This panel closes the upper back of a research robot's chest, above the battery. It carries the stop button and the cooling fan.

Datum: the chest's centre line and the top of the battery's flange.
- It seats on the rear edges of two side frames, 108 to 118 mm out on each side, with M4 threads 113 mm out at heights 16 and 84 mm.
- The rear edge of the shoulder deck lies flush with them, from 108 to 116 mm high.
- Stop button: 22 mm type to IEC 60947-5-1, hole 22.3 mm, 55 mm to one side at height 55 mm.
- Fan: 60 mm square, M4 holes at 50 mm pitch, bore 57 mm, 45 mm to the other side at the same height. Air must pass, fingers must not.
- A slap of 100 N on the button.
- The battery must slide out beneath it.
- Dry indoor air; 30 a year.

Everything here lies in one plane, so the panel is a flat sheet of 2 mm 6061, laser cut with all its holes in one go.

It is 240 mm wide, which covers both frames with 2 mm over. It starts 1 mm above the battery's flange and ends level with the top of the deck, so its upper 8 mm lean on the deck's edge. That matters when the button is hit: taken as a beam between the screws alone, 100 N gives about 70 MPa beside the button hole, and the deck lowers that.

The fan grille is cut from the same sheet instead of being a separate guard. Seven slots, 3.8 mm high with 2.2 mm bars between them, follow the fan's round bore: 36, 46, 50, 52, 50, 46 and 36 mm long. They open just under half of the bore's area. Their height keeps a fingertip out: the fan's blades turn less than 6 mm behind the panel's outer face, and for slots 6 mm high ISO 13857 asks for 10 mm to moving parts, at least 4 mm more than there is. Up to 4 mm high, a distance of 2 mm is enough, which the sheet's thickness alone gives. The 0.2 mm under that limit is for the laser's tolerance. The outer slots are the shortest, so they stay clear of the fan's four screws.

The part in CadQuery (millimetres):

```python
"""Back panel. X counts from the chest's centre line, +Y points to the back, and the top of the battery's flange is at Z = 220."""

import cadquery as cq

CLEARANCE = {2: 2.4, 2.5: 2.9, 3: 3.4, 4: 4.5, 5: 5.5, 6: 6.6}
FLOOR_Z, DECK_Z, CHEST_PLATE_T = 72, 328, 8
FLOOR_TOP, DECK_TOP = FLOOR_Z + CHEST_PLATE_T, DECK_Z + CHEST_PLATE_T
CHEST_Y = (-55, 122)
FRAME_X = (108, 118)
BATTERY = (2 * FRAME_X[0] - 1, 76, 140)
BACK_T = 2
PANEL_HOLE = 22.3


def plate(x0, x1, z0, z1, r):
    """A plate as thick as the panel, with rounded corners."""
    return (
        cq.Workplane("XY")
        .box(x1 - x0, BACK_T, z1 - z0)
        .edges("|Y")
        .fillet(r)
        .translate(((x0 + x1) / 2, CHEST_Y[1] + BACK_T / 2, (z0 + z1) / 2))
    )


FRAME_MID = sum(FRAME_X) / 2
BACK_Y = CHEST_Y[1] + BACK_T
BACK_SCREWS = [(x, z) for x in (-FRAME_MID, FRAME_MID) for z in (236, 304)]
BATTERY_TOP = FLOOR_TOP + BATTERY[2]
STOP_BUTTON, FAN = (-55, 275), (45, 275)
FAN_SCREWS = [(FAN[0] + x, FAN[1] + z) for x in (-25, 25) for z in (-25, 25)]  # 60 mm fan

back = cq.Workplane("XZ", origin=(0, BACK_Y, 0))
panel = (
    plate(-FRAME_X[1] - 2, FRAME_X[1] + 2, BATTERY_TOP + 1, DECK_TOP, 4)
    .copyWorkplane(back)
    .pushPoints(BACK_SCREWS + FAN_SCREWS)
    .circle(CLEARANCE[4] / 2)
    .cutBlind(BACK_T)
    .copyWorkplane(back)
    .pushPoints([STOP_BUTTON])
    .circle(PANEL_HOLE / 2)
    .cutBlind(BACK_T)
)

x, z = FAN
for step, half in ((-18, 18), (-12, 23), (-6, 25), (0, 26), (6, 25), (12, 23), (18, 18)):  # under 4 mm high, to keep fingertips out
    panel = panel.cut(plate(x - half, x + half, z + step - 1.9, z + step + 1.9, 1.5))

result = panel
```
